- Purpose: one of two feelers on a toy bee's head, fitted last, by hand, without tools.
- Datum: the socket's axis, with y = 0 at its seat and up positive; x points forward, turned 14° outward.
- The socket has a recess 6.0 mm across above the seat. The brow slopes down toward the front, so recess and seat are there only at the back; in front, the hole's mouth lies about 2.6 mm below the seat. The hole is 4.6 mm across, with one flat 1.4 mm from the axis, on the bee's right, and two keyways 1.9 mm wide, fore and aft, reaching 2.8 mm from the axis.
- Further down, the hole is round, and widens from 4.6 mm across to 4.7 mm at its end. It ends at y = -11, in a space that is open down to the edge of a lamp board at y = -14.
- The feeler must point forward and can't be allowed to turn.
- It may rise to y = 35.
- Load: 5 N on its end from any side.
- Left and right sockets are alike. 200,000 a year.

Fitting by hand and staying put call for a snap peg. The peg is 4.4 mm across and split by a 1.6 mm slot from 2.8 mm below the seat. Two barbs, each 0.5 mm proud, close by about 0.4 mm in the round hole and open again at y = -11. The prongs are 1.4 mm thick and bend over 8.3 mm. Their round side lies 0.8 mm from the neutral axis, so they stretch 3 x 0.8 x 0.4 / 8.3² = 1.4%, which ABS bears once or twice.

One flat, 1.3 mm from the axis, lets the peg in only with the arm forward, and then stops it from turning.

Above the seat a ribbed stem leads to a round elbow, and a toothed arm ends in a 10 mm club, 38 mm out in all. 5 N there gives 190 N·mm, or about 25 MPa at the peg's root. The split part below it is far weaker. In front, the hole holds the peg only from 2.6 mm below the seat, and the slot starts at 2.8 mm, so a push down on the club puts nearly all of the 190 N·mm on the split part. On a dry peg, only the rear prong is pressed against the hole there; the front one swings away from its wall and carries next to nothing. With a section modulus of 0.63 mm³, the rear prong would see 190 / 0.63 = 302 MPa, where ABS bears about 40: the snap alone would fail this load.

So the peg is bonded in as well: it gets a gap-filling ABS adhesive from the seat down to the barbs, put on by hand, and the barbs hold it while that sets. The barbs themselves stay dry, as they end 0.5 mm above the lamp board. Bonded to the hole, the prongs work as a pair 2.8 mm apart, with 68 N or 18 MPa in each and about 2 MPa in the joint. The push is still to be tested.

The shape is flat enough to part in its own plane. Both sides are hollowed to a 1.8 mm web, so elbow and club cool evenly. Straight sides would drag in the mould, so the outer sides, the hollows and the slot lean 1° from the parting plane, and the collar's faces are coned by as much. Only the barbs' shoulders and the peg's end, under 2 mm deep, stay square. One moulding serves both sockets.

The model, in CadQuery:

```python
"""Antenna. In its own plane: x forward, y up from the seat on the brow."""

from math import atan2, copysign, degrees, radians, tan
import cadquery as cq

SIDES = (1, -1)
ELBOW, CLUB, ELBOW_D, CLUB_D, ANTENNA_W = (7.5, 16.5), (33, 14.3), 10.4, 10.0, 6.4
ANTENNA_PEG_D = 4.4
ANTENNA_PEG_L = 11.0
ANTENNA_FLAT = 1.3
BARB, BARB_L, BARB_W, SPLIT_W, SPLIT_FROM = 0.5, 2.4, 1.5, 1.6, 2.8
DRAFT = 1.0  # from the parting plane, z = 0


def grown(points, by):
    """A polygon moved outward by that much."""
    ring = list(zip(points[-1:] + points[:-1], points, points[1:] + points[:1]))
    turn = copysign(1, sum(p[0] * q[1] - p[1] * q[0] for _, p, q in ring))
    out = []
    for a, p, b in ring:
        m, n = (cq.Vector(v[1] - u[1], u[0] - v[0]).normalized() * turn for u, v in ((a, p), (p, b)))
        step = (m + n) * (by / (1 + m.dot(n)))
        out.append((p[0] + step.x, p[1] + step.y))
    return out


def ring_of(points, level=0.0, radius=0.0):
    wire = cq.Wire.makePolygon([cq.Vector(x, y, level) for x, y in points], close=True)
    return wire.fillet2D(radius, wire.Vertices()) if radius else wire


def prism(points, base, tip, draft, radius=0.0):
    """An outline extruded from one level to another; with draft it narrows toward the tip."""
    lean = abs(tip - base) * tan(radians(draft))
    return cq.Solid.makeLoft([ring_of(points, base, radius), ring_of(grown(points, -lean), tip, radius and radius - lean)], True)


def block(xs, ys, zs, draft, radius=0.0):
    return prism([(xs[0], ys[0]), (xs[1], ys[0]), (xs[1], ys[1]), (xs[0], ys[1])], *zs, draft, radius)


def post(x, y, base, tip, d, draft):
    """A round post or hole of diameter d at its tip, which widens toward its base by the draft."""
    height = abs(tip - base)
    return cq.Solid.makeCone(
        d / 2 + height * tan(radians(draft)), d / 2, height,
        cq.Vector(x, y, base), cq.Vector(0, 0, copysign(1, tip - base)),
    )


def turned(profile, plane="XY"):
    """A profile of (radius, height) revolved about the plane's y axis."""
    return cq.Workplane(plane).polyline(profile).close().revolve(360, (0, 0), (0, 1))


def between(low, high):
    return cq.Workplane("XY").box(8, 21, high - low, centered=False).translate((-4, -20, low))


def arm_ring(points, level):
    """The arm's outline, with an arc through its first three points; it shrinks away from the parting plane."""
    ring = [cq.Vector(x, y, level) for x, y in grown(points, -abs(level) * tan(radians(DRAFT)))]
    lines = [cq.Edge.makeLine(a, b) for a, b in zip(ring[2:], ring[3:] + ring[:1])]
    return cq.Wire.assembleEdges([cq.Edge.makeThreePointArc(*ring[:3]), *lines])


(ex, ey), (cx, cy) = ELBOW, CLUB
stem = cq.Plane(origin=(0, 0, 0), xDir=(0, 0, 1), normal=(-ey, ex, 0))  # its y axis runs to the elbow
arm = [(ex, ey + 4.6), ((ex + cx) / 2, ey + 5.3), (cx + 1, cy + 4.8), (cx, cy - 4), (cx - 6, cy - 2), (ex + 4, ey - 2.2)]
teeth = [(ex + 7.5 + 2.4 * k, ey - 2.8 - 0.3 * k) for k in range(5)]

# Arm, club, elbow and teeth narrow from the parting plane toward both faces
antenna = cq.Workplane("XY")
for side in SIDES:
    face = side * (ANTENNA_W / 2 - 0.6)
    antenna = (
        antenna.union(cq.Solid.makeLoft([arm_ring(arm, 0), arm_ring(arm, face)], True))
        .union(post(*CLUB, 0, face, CLUB_D, DRAFT))
        .union(post(*ELBOW, 0, side * ANTENNA_W / 2, ELBOW_D, DRAFT))
    )
    for x, y in teeth:
        antenna = antenna.union(block((x - 0.65, x + 0.65), (y - 1, y + 1), (0, face), DRAFT))
antenna = antenna.union(
    turned([(0, -1), (2.2, -1), (2.2, 6), (3.8, 6.2), (3.8, 7.4), (2.9, 11), (2.2, 11.4), (2.2, 14), (0, 14)], stem)
)
antenna = antenna.cut(cq.Workplane("XY").box(12, 6, 10).translate((0, -3, 0)))

# Collar, and a split peg with one flat, whose barbs spring out past the end of the hole and hold it while its adhesive sets
r, neck = ANTENNA_PEG_D / 2, -ANTENNA_PEG_L - 0.1
barb = turned([(0, neck - BARB_L), (r - 0.75, neck - BARB_L), (r, neck - BARB - 0.3), (r, neck), (0, neck)])
peg = turned([(0, 0), (r, 0), (r, neck - BARB - 0.3), (r - 0.4, neck - BARB_L), (0, neck - BARB_L)])
antenna = antenna.union(turned([(0, -0.05), (2.85, 0), (2.85, 0.85), (0, 0.9)]))
antenna = antenna.union(peg.intersect(between(-4, ANTENNA_FLAT)))
for side in SIDES:
    antenna = antenna.union(barb.translate((side * BARB, 0, 0)).intersect(between(-BARB_W / 2, BARB_W / 2)))

# The slot widens toward both sides
for side in SIDES:
    antenna = antenna.cut(block((-SPLIT_W / 2, SPLIT_W / 2), (-20, -SPLIT_FROM), (0, side * 3), -DRAFT, radius=0.7))

# Both sides are hollowed to a web, and the hollows widen outward
panel = [(ex + 5.6, ey - 0.8), (cx - 2, cy - 0.6), (cx, cy + 3.5), (ex + 13, ey + 3.9), (ex + 4.6, ey + 3.5)]
along_stem = cq.Location(cq.Vector(ex, ey, 0).normalized() * 8.6, cq.Vector(0, 0, 1), degrees(atan2(ey, ex)))
for side in SIDES:
    web, mouth = side * 0.9, side * 4.9
    notch = block((-1.5, 1.5), (-0.8, 0.8), (web, mouth), -DRAFT).moved(along_stem)
    antenna = (
        antenna.cut(post(*ELBOW, mouth, web, ELBOW_D - 2.6, DRAFT))
        .cut(post(*CLUB, mouth, web, CLUB_D - 2.6, DRAFT))
        .cut(prism(panel, web, mouth, -DRAFT))
        .cut(notch)
    )

result = antenna
```
